The rolling forearm of a robot; it carries the wrist and encloses the wrist's drive shafts. Distances run forward from the elbow axis.

- Turns ±400° at 360°/s in two taper roller bearings, 80 mm bore, at 178–198 and 254–274, both fitted from behind. A lip seal runs on 90 mm at 275–283.
- Rear face at 167: a gear with an 80 mm pilot and eight M6 screws on a 62 circle.
- Inside: a 24 mm shaft in bearings 42 mm outside, at 167–179 and 639–651, each with a 35 mm seal inboard.
- Front face at 690: the wrist, on four M8 at ±19 across and ±49 up. Behind it, gears reach 57.5 mm sideways, 23.5 up and down, and 37 deep; a bearing retainer, 4 mm thick against the wrist, reaches 54.5 sideways and 27.5 up and down.
- Hose guide: two M6, 46 apart, 71 mm left of the axis at 668, 10 below it.
- Oil: the gear room shares the wrist's oil and has an M16 × 1.5 taper plug at 663, on the left, 36° above level.
- Zero gauge: a 4 mm pin goes through the collar into the bearing housing behind it, 63 mm right of the axis and level with it.
- Bending up to 800 N·m, torque 120 N·m.
- 1,000 a year.

A slim shaft tunnel must open into a wide gear room, which calls for a casting round one core. Ductile iron gives stiffness and a bearing journal that can be ground.

The neck is about 84 mm across with an 8 mm wall. Even the full 800 N·m there gives 800,000 / 33,200 = 24 MPa, so stiffness and a sound casting set the wall. The front flares to 138 mm round a gear room of 118 × 58 mm, 39 deep.

Both bearing cones go on from behind. The front seat is 0.03 mm oversize for a press fit. The rear seat is a plain 80, so the front cone passes over it and the rear cone can slide to its preload; between them the journal drops to 79. A 140 mm collar stands ahead of the seal.

The wrist face has an O-ring groove and two guide-pin holes, which lead the gears in.

The model, in build123d:

```python
"""Tube."""

import functools
import math
from collections import namedtuple
from build123d import *

X, Y, Z = Vector(1, 0, 0), Vector(0, 1, 0), Vector(0, 0, 1)
Tapped = namedtuple("Tapped", "name spots way d depth through pitch", defaults=[False, None])
Drilled = namedtuple("Drilled", "name spots way d depth kind", defaults=["through"])
Bore = namedtuple("Bore", "name at way d depth cored fit above", defaults=[0, 0, False, 4])
Flat = namedtuple("Flat", "name at way w h above", defaults=[4])
Groove = namedtuple("Groove", "name at way d width depth")
Track = namedtuple("Track", "name at way corners margin width depth")
Ring = namedtuple("Ring", "bore d width")


def polar(radius, angle, about=(0, 0)):
    return about[0] + radius * math.cos(math.radians(angle)), about[1] + radius * math.sin(math.radians(angle))


def circle_of(d, count, first=0, about=(0, 0)):
    return [polar(d / 2, first + 360 * k / count, about) for k in range(count)]


def corners_of(w, h, about=(0, 0)):
    return [(about[0] + u * w / 2, about[1] + v * h / 2) for u, v in ((1, 1), (-1, 1), (-1, -1), (1, -1))]


def across(axis, level=0):
    """The sketch plane square to an axis: (y, z) across X, (x, z) across Y, (x, y) across Z."""
    return Plane.YZ.offset(level) if axis.X else Plane.XZ.offset(-level) if axis.Y else Plane.XY.offset(level)


def spot(axis, level, pair=(0, 0)):
    return across(axis, level).from_local_coords(pair)


def spots(axis, level, pairs):
    return [spot(axis, level, pair) for pair in pairs]


def steps(start, *rows):
    """Corners (radius, z) of a stepped round; each row is a diameter and the z at which it ends."""
    ends = [start, *(z for _, z in rows)]
    return [(d / 2, z) for (d, _), a, b in zip(rows, ends, ends[1:]) for z in (a, b)]


def turned(outside, inside=None, lead=0.5):
    """The half section of a turned piece, with a lead-in chamfer on each square outer edge."""
    loop = outside + (inside or [(0, outside[0][1]), (0, outside[-1][1])])[::-1]
    section = []
    for before, here, after in zip(loop[-1:] + loop, loop, loop[1:] + loop[:1]):
        a, b = Vector(here) - Vector(before), Vector(after) - Vector(here)
        size = min(lead, a.length / 3, b.length / 3)
        if here[0] and a.normalized().cross(b.normalized()).Z > 0.999 and size > 0.25:
            section += [tuple(Vector(here) + way.normalized() * size)[:2] for way in (-a, b)]
        else:
            section.append(here)
    return section


STOCK = 3
PRESS = 0.03
SNUG = 0.01
CORD = 2
SQUEEZED = 0.75
FLOAT = 0.5  # end float at a shaft's free bearing
WRIST_GAUGE = 4
GUIDE_PIN, GUIDE_SEAT = (6, 40), 10  # leads a gear case in before any teeth or bearings meet
PITCH = {3: 0.5, 4: 0.7, 5: 0.8, 6: 1, 8: 1.25, 10: 1.5, 12: 1.75, 16: 2}
SEAL_4 = Ring(90, 110, 8)
SHAFT_5_SEAL = Ring(22, 35, 6)
CLAMP_SPAN = 46
REAR_BEARING = 178
FRONT_BEARING = 254
GAUGE_4 = -63
TUBE_START, TUBE_COLLAR, TUBE_WEB, TUBE_END = 167, 286, 651, 690
TUBE_SKIN = [(70, TUBE_COLLAR - STOCK), (70, 297, 5), (50, 316, 30), (44, 400, 300), (42, 556, 60), (69, 608, 40), (67, TUBE_END + STOCK)]
TUBE_ROOM = [(15.5, 120), (15.5, 190, 3), (29, 202, 8), (29, 290, 20), (39, 325, 20), (36, 400), (34, 560, 30), (58, 610, 12), (58, 628, 8), (15.5, 628, 2), (15.5, 660)]
SPUR_ROOM = (118, 58)
WRIST_SCREWS, WRIST_DOWELS, WRIST_SEAL = corners_of(38, 98), [(40, 36), (-40, -36)], (122, CORD)
DRESS_PAD, DRESS_AT = 71, (668, -10)
DRESS_HOLES = Tapped("hose guide screws", spots(Y, DRESS_PAD, [(DRESS_AT[0], DRESS_AT[1] + v * CLAMP_SPAN / 2) for v in (-1, 1)]), Y, 6, 8)
FLARE_WAY = Vector(0, *polar(1, 36))
FLARE_PLUG = Tapped("oil plug", [X * 663 + FLARE_WAY * 67.5], FLARE_WAY, 16, 30, True, 1.5)
TUBE_HOLES = [Tapped("wheel screws", spots(X, TUBE_START, circle_of(62, 8)), -X, 6, 14), FLARE_PLUG,
              Drilled("zero gauge", [Vector(TUBE_COLLAR, GAUGE_4, 0)], -X, WRIST_GAUGE, 21, "jig-reamed")]
TUBE_CUTS = [Bore("wrist face", spot(X, TUBE_END), X, 156, 0, 56, above=5),
             Bore("shaft bearing seat", spot(X, TUBE_WEB), X, 42 - SNUG, 12, 31, True, 1),
             Bore("shaft seal seat", spot(X, TUBE_WEB - 12), X, SHAFT_5_SEAL.d, SHAFT_5_SEAL.width + 1, 31, True, 0),
             Flat("clamp seat", spot(Y, DRESS_PAD, DRESS_AT), Y, 32, 72),
             Groove("seal groove", spot(X, TUBE_END), X, sum(WRIST_SEAL), 2.5, SQUEEZED * CORD),
             Tapped("wrist screws", spots(X, TUBE_END, WRIST_SCREWS), X, 8, 17),
             Drilled("guide pins", spots(X, TUBE_END, WRIST_DOWELS), X, GUIDE_PIN[0], GUIDE_SEAT, "reamed"), DRESS_HOLES, *TUBE_HOLES]


def facing(at, way, turn=0):
    """A place at a point, with its z along way; turn counts as angles do in across()."""
    sheet = across(way)
    u, v = polar(1, turn)
    return Plane(at, x_dir=sheet.x_dir * u + sheet.y_dir * v, z_dir=way).location


def outline(corners):
    """A polygon; a third number rounds that corner."""
    with BuildSketch() as sketch:
        Polygon(*[c[:2] for c in corners], align=None)
        for c in corners:
            if len(c) > 2:
                fillet(sketch.vertices().sort_by_distance((*c[:2], 0))[0], c[2])
    return sketch.sketch


def oblong(w, h, r=0, at=(0, 0), turn=0):
    with BuildSketch() as sketch:
        with Locations(at):
            RectangleRounded(w, h, r, turn) if r else Rectangle(w, h, turn)
    return sketch.sketch


def discs(d, *places):
    with BuildSketch() as sketch:
        with Locations(*(places or [(0, 0)])):
            Circle(d / 2)
    return sketch.sketch


def pad(sketch, axis, start, end, mode=Mode.ADD, draft=0):
    """Extrudes a sketch along an axis of the piece, from one level to another."""
    sheet = across(axis, start)
    extrude(sheet * sketch, amount=(end - start) * sheet.z_dir.dot(axis), taper=draft, mode=mode)


def spun(section):
    """A half section (radius, z) revolved about Z."""
    with BuildPart() as solid:
        revolve(Plane.XZ * outline(section), Axis.Z)
    return solid.part


def blend(piece, radius):
    """Rounds the seam that the last feature has made."""
    fillet(piece.edges(Select.NEW), radius)


def pitch_of(hole):
    return hole.pitch or PITCH[hole.d]


def ream_drill(cut):
    """Diameter and depth of the hole before reaming."""
    return (cut.d - 0.2, cut.depth + 1) if cut.d <= 13 else (cut.d - 0.5, cut.depth + 0.5)


def tap_drill(hole):
    """Diameter and full depth of the hole under a thread."""
    return round(hole.d - pitch_of(hole) + 0.01, 1), hole.depth + (0 if hole.through else 2 * pitch_of(hole))


def corner_of(flat):
    return min(10.5, min(flat.w, flat.h) / 2 - 0.5)


def track_line(track, aside=0):
    return outline(track.corners).wire().offset_2d(track.margin + aside)


def cutter(cut):
    """What one machined feature takes away, with its mouth at the origin."""
    if isinstance(cut, Flat):
        with BuildPart() as room:
            pad(oblong(cut.w, cut.h, corner_of(cut)), Z, 0, cut.above)
        return room.part
    if isinstance(cut, Track):
        return Solid.extrude(Face(track_line(cut, cut.width / 2), [track_line(cut, -cut.width / 2)]), Z * -cut.depth)
    r = cut.d / 2
    if isinstance(cut, Groove):
        return spun(corners_of(cut.width, 2 * cut.depth, (r, 0)))
    if isinstance(cut, Bore):
        mouth = [(r + 0.5, cut.above), (r + 0.5, 0), (r, -0.5)][not cut.above:] if cut.fit else [(r, cut.above)]
        return spun([(0, cut.above), *mouth, (r, -cut.depth), (0, -cut.depth)])
    point = math.tan(math.radians(31))
    if isinstance(cut, Tapped) and not cut.through:
        core, depth = tap_drill(cut)
        floor = [(r, -cut.depth), (core / 2, -cut.depth), (core / 2, -depth), (0, -depth - point * core / 2)]
    elif isinstance(cut, Tapped) or cut.kind == "through":
        floor = [(r, -cut.depth - 0.5), (0, -cut.depth - 0.5)]
    elif cut.kind == "sunk":
        return spun([(0, 0.5), (cut.d + 1, 0.5), (r, -r - 0.5), (r, -cut.depth - 0.5), (0, -cut.depth - 0.5)])
    elif cut.kind == "reamed":
        core, depth = ream_drill(cut)
        floor = [(r, -cut.depth), (core / 2, -cut.depth), (core / 2, -depth), (0, -depth - point * core / 2)]
    else:
        floor = [(r, -cut.depth), (0, -cut.depth - point * r * (cut.kind != "flat"))]
    return spun([(0, 0.5), (r, 0.5), *floor])


def machine(*cuts):
    """Cuts faces, seats and holes in the piece that is being built."""
    faces = [facing(cut.at, cut.way) * cutter(cut) for cut in cuts if hasattr(cut, "at")]
    holes = [facing(at, cut.way) * tool for cut in cuts if hasattr(cut, "spots") for tool in [cutter(cut)] for at in cut.spots]
    for tools in filter(None, (faces, holes)):
        add(tools, mode=Mode.SUBTRACT)


@functools.cache
def tube_skin():
    shoulder = FRONT_BEARING + 20
    with BuildPart() as skin:
        add(facing((0, 0, 0), X, 180) * spun([(0, TUBE_START - STOCK - 2), *steps(TUBE_START - STOCK + 0.5, (80 + 2 * STOCK, shoulder - 2 * STOCK)),
                                              *steps(shoulder - STOCK, (SEAL_4.bore + 2 * STOCK, TUBE_COLLAR - STOCK - 2)), *TUBE_SKIN, (0, TUBE_END + STOCK + 2)]))
        pad(oblong(24, 64, 8, DRESS_AT), Y, DRESS_PAD + STOCK, 40, draft=-8)
        blend(skin, 5)
        for side in (1, -1):
            split(bisect_by=Plane(Y * (DRESS_PAD + STOCK - 0.2), z_dir=(0, 1, 0.025 * side)), keep=Keep.BOTTOM)
    return skin.part


@functools.cache
def tube_room():
    with BuildPart() as room:
        add(facing((0, 0, 0), X) * spun([(0, TUBE_ROOM[0][1]), *TUBE_ROOM, (0, TUBE_ROOM[-1][1])]))
        pad(oblong(*SPUR_ROOM, SPUR_ROOM[1] / 2 - 1), X, TUBE_WEB, TUBE_END + 45)
    return room.part


def tube_journal():
    """The front cone passes freely over the rear seat, on which the other cone slides to its preload; the 24 mm shaft's rear bearing floats."""
    return turned(steps(TUBE_START, (80, REAR_BEARING + 22), (79, FRONT_BEARING), (80 + PRESS, FRONT_BEARING + 20), (SEAL_4.bore, TUBE_COLLAR), (144, TUBE_COLLAR + 6)),
                  steps(TUBE_START, (42, TUBE_START + 12 + FLOAT), (SHAFT_5_SEAL.d, TUBE_START + 19), (30, TUBE_COLLAR + 6)))


with BuildPart() as chips:
    pad(discs(142), Z, TUBE_START - 2 * STOCK, TUBE_COLLAR)
    add(spun(tube_journal()), mode=Mode.SUBTRACT)
with BuildPart() as tube:
    add(tube_skin())
    add(tube_room(), mode=Mode.SUBTRACT)
    add(facing((0, 0, 0), X, 180) * chips.part, mode=Mode.SUBTRACT)
    machine(*TUBE_CUTS)

result = tube.part
```
